A nest of drive shafts with its pulleys is to go into a robot's forearm from the rear, through a 130 mm opening, as one finished pack. This housing holds the pack's main ball bearing, 55 × 80 × 13 mm, in the forearm's inner wall.

The wall's rear face is the datum. It has a 92 mm bore, 26 mm deep, and four M6 threads on a 112 mm circle. The bearing's rear face lies 10 mm in front of the datum. A pulley hub of 72 mm turns just behind the bearing and passes through the housing. The belts pull sideways with up to 2 kN, and the bearing must not creep forward. The room inside is dry; 800 are needed yearly.

The pack goes in from behind, so the housing gets a rear flange and a pilot that enters the wall first. Everything is round about one axis, so I turn it from C45 tube and grind the bearing seat.

The pilot is 92 mm less 0.06 and 30 mm long. The flange is 124 mm across and 8 mm thick, with four 6.6 mm holes. From the rear, a 75 mm bore clears the turning hub by 1.5 mm all round and ends in the shoulder that sets the bearing's place. The seat in front of it is 0.02 mm under 80 mm, so the outer ring sits tight.

A circlip in an 83.5 mm groove keeps the bearing from moving forward. The wall is 6 mm at the seat and 4.2 mm under the groove. The 2 kN bears on 80 × 13 mm of seat with 2 MPa, so the wall follows from the two given diameters and not from strength.

CAD program (OpenSCAD, mm):

```openscad
// Shaft housing. z points forward along its axis; the wall's rear face, the datum, is at z = -256.

$fn = 192;

EDGE = 0.5;
PILOT_PLAY = 0.06;
SEAT_GRIP = 0.02;
CLEAR_M6 = 6.6;
HOUSING_FACE = -256;
HOUSING_D = 92;
HOUSING_FLANGE = [124, 8];
HOUSING_BOLTS = [112, 4];  // bolt circle, count
HOUSING_BORE = 75;
BEARING_6911 = [55, 63, 80, 13];  // bore, inner shoulder, outside, width
CIRCLIP_80 = [83.5, 2.5];  // DIN 472: groove, thickness
eps = 0.01;

PULLEY_BEARING_X = HOUSING_FACE + 10;  // rear face of the outer drive tube's bearing
SHAFT_SHOULDER = PULLEY_BEARING_X + BEARING_6911[3];
HOUSING_ENDS = [HOUSING_FACE - HOUSING_FLANGE[1], SHAFT_SHOULDER + 7];

// A bolt circle; it straddles x.
module ring(circle, count) {
    for (k = [0 : count - 1])
        rotate([0, 0, (k + 0.5) * 360 / count])
            translate([circle / 2, 0, 0])
                children();
}

// The turned body, with a lead-in on every square outside corner.
module body() {
    flange_r = HOUSING_FLANGE[0] / 2;
    pilot_r = (HOUSING_D - PILOT_PLAY) / 2;
    seat_r = (BEARING_6911[2] - SEAT_GRIP) / 2;
    bore_r = HOUSING_BORE / 2;
    rear = HOUSING_ENDS[0];
    front = HOUSING_ENDS[1];

    rotate_extrude()
        polygon([
            // flange
            [flange_r - EDGE, rear],
            [flange_r, rear + EDGE],
            [flange_r, HOUSING_FACE - EDGE],
            [flange_r - EDGE, HOUSING_FACE],
            // pilot
            [pilot_r, HOUSING_FACE],
            [pilot_r, front - EDGE],
            [pilot_r - EDGE, front],
            // bearing seat
            [seat_r + EDGE, front],
            [seat_r, front - EDGE],
            [seat_r, PULLEY_BEARING_X],
            // bore
            [bore_r + EDGE, PULLEY_BEARING_X],
            [bore_r, PULLEY_BEARING_X - EDGE],
            [bore_r, rear + EDGE],
            [bore_r + EDGE, rear]
        ]);
}

difference() {
    body();

    // circlip groove
    translate([0, 0, SHAFT_SHOULDER])
        cylinder(d = CIRCLIP_80[0], h = CIRCLIP_80[1] + 0.15);

    // screw holes
    translate([0, 0, HOUSING_ENDS[0] - eps])
        ring(HOUSING_BOLTS[0], HOUSING_BOLTS[1])
            cylinder(d = CLEAR_M6, h = HOUSING_FLANGE[1] + 1 + eps);
}
```
